To charge, a robot backs up to its dock and presses two copper plates against the dock's springs. This part carries those plates on the robot's rear panel and insulates them. 29 V, 5 A; 600 a year.

Datum: the panel's outer face, midway between the plates; x across, z outward.

- Plates: 60 x 26 x 5 mm, corner radius 4, centred at x = ±50, each with M4 threads 18 mm either side of its centre.
- The cable terminals are screwed on from behind at x = ±32. Their clamp must be metal to metal, so 7 mm brass sleeves, cut to suit, go round those screws.
- Panel: M4 nuts at x = ±90, and a window of 152 x 18 mm for screws and leads.

A switch knob on the same panel stands out 22 mm and must not touch the dock. The robot can push with 250 N.

The plates must reach the dock well before the knob. With a block 29 mm thick, their faces stand at z = 30, 8 mm beyond it.

Each plate lies in a pocket 4 mm deep with 0.4 mm of play round it. Its outer M4 screw has only 0.25 mm of play a side in its 4.5 mm hole, and the inner one no more: 0.15 mm in its sleeve's 4.3 mm bore and 0.1 mm round the sleeve. So the screws, not the pocket, locate it and take side forces. The pocket shields its edges, and the copper stands 1 mm proud, so the dock touches metal and not plastic.

At x = ±32, holes of 7.2 mm pass the brass sleeves, so terminal, sleeve and plate clamp metal to metal even if the plastic creeps. At x = ±68 plain M4 holes hold the plates' outer ends.

The block is 200 x 40 mm, which covers the panel's window. Two screws at x = ±90 fix it, their heads sunk 4 mm, away from the dock.

Acetal insulates, takes up little water and mills cleanly. All features open to the front or go right through, so milling from plate is simple, and 600 a year don't ask for a mould.

The part in build123d (millimetres):

```python
"""Contact block."""

from build123d import *

COVER_GAP = 0.4
DOCK = (200, 40, 29)
DOCK_R = 6
DOCK_SCREW_X = 90
DOCK_BORE_D = 8
CONTACT, CONTACT_X, CONTACT_R, CONTACT_HOLES, CONTACT_SUNK, SLEEVE_D = (60, 26, 5), 50, 4, 36, 4, 7
CLEAR = {3: 3.4, 4: 4.5, 5: 5.5, 6: 6.6, 8: 9}  # ISO 273 clearance holes
SIDES = (1, -1)
LUG_SCREWS, CONTACT_SCREWS = ([(s * (CONTACT_X + i * CONTACT_HOLES / 2), 0) for s in SIDES] for i in (-1, 1))

with BuildPart() as block:
    with BuildSketch():
        RectangleRounded(*DOCK[:2], DOCK_R)
    extrude(amount=DOCK[2])
    with BuildSketch(Plane.XY.offset(DOCK[2])):
        with GridLocations(2 * CONTACT_X, 0, 2, 1):
            RectangleRounded(CONTACT[0] + 2 * COVER_GAP, CONTACT[1] + 2 * COVER_GAP, CONTACT_R + COVER_GAP)
    extrude(amount=-CONTACT_SUNK, mode=Mode.SUBTRACT)
    with Locations(*CONTACT_SCREWS):
        Hole(CLEAR[4] / 2)
    with Locations(*LUG_SCREWS):  # sleeves keep the plastic out of the terminals' clamp
        Hole(SLEEVE_D / 2 + 0.1)
    with Locations(*[(s * DOCK_SCREW_X, 0, DOCK[2]) for s in SIDES]):
        CounterBoreHole(CLEAR[4] / 2, DOCK_BORE_D / 2, CONTACT_SUNK)

result = block.part
```
